A plasma torch lifter needs its mechanism shielded from sparks and metal dust on the front and both sides. The back is a base plate, and the ends are two plates whose outer faces are 190 mm apart. All of them are 78.4 mm wide, but over the last 15 mm before their front edges the end plates narrow evenly to 77.8 mm. The end plates' front edges stand 58.9 mm from the machine face, with corners rounded to 1.5 mm.

There are M3 threads in both sides. Those in the end plates are 4 mm from each end and 40.5 mm from the machine face; those in the base are 20 mm from each end and 4.5 mm from it. Inside, the tallest moving part reaches 57.9 mm. The base must seat on the machine without the shield touching. Dealers take it off for repairs. Outside, stay within 95 mm wide and 70 mm deep. Quantity: 1,000 a year.

Sparks rule out a thin plastic shell, and 1,000 a year does not pay for a press tool. I laser cut 0.8 mm DC01 steel, bend it twice into a channel and powder coat it black.

The channel is 190 mm long and 80 mm wide outside, so in bare steel its inside equals the 78.4 mm plates. A coat of 0.06 to 0.1 mm on each wall makes it up to 0.2 mm tighter, and the thin walls spring out by that much. At the stiff bends the narrowed end plates leave room for the coat. Its front stands 60 mm from the machine face. The inside is then at 59.2 mm in bare steel and 59.1 mm under the thickest coat, 1.2 mm clear of the tallest moving part. The inner bend radius of 0.8 mm stays outside the plates' rounded corners.

The side walls stop 0.5 mm short of the machine face, so the base alone seats there. Eight 3.4 mm holes match the M3 threads, four on each side. With those screws out, the whole cover lifts straight off and opens the mechanism on three sides.

CAD program (OpenSCAD, mm):

```openscad
// Cover.

$fn = 96;

clear_3 = 3.4;
length = 190;
width = 80;
height = 60;
plate = 8;
cover_t = 0.8;
cover_r = 0.8;
cover_foot = 0.5;
inner_w = width - 2 * cover_t;
cover_high_z = 40.5;
cover_low_z = 4.5;
cover_low_x = [20, length - 20];
cover_screws = concat(
    [for (x = [plate / 2, length - plate / 2]) [x, cover_high_z]],
    [for (x = cover_low_x) [x, cover_low_z]]
);
eps = 0.01;

// Rectangle standing on y = 0, centred on x, with its two top corners rounded.
module arch(w, h, r) {
    hull() {
        translate([-w / 2, 0])
            square([w, h - r]);
        for (side = [-1, 1])
            translate([side * (w / 2 - r), h - r])
                circle(r);
    }
}

module profile() {
    difference() {
        translate([0, cover_foot])
            arch(width, height - cover_foot, cover_r + cover_t);
        arch(inner_w, height - cover_t, cover_r);
    }
}

difference() {
    rotate([90, 0, 90])
        linear_extrude(length)
            profile();

    for (p = cover_screws)
        translate([p[0], 0, p[1]])
            rotate([90, 0, 0])
                cylinder(d = clear_3, h = width + 2 * eps, center = true);
}
```
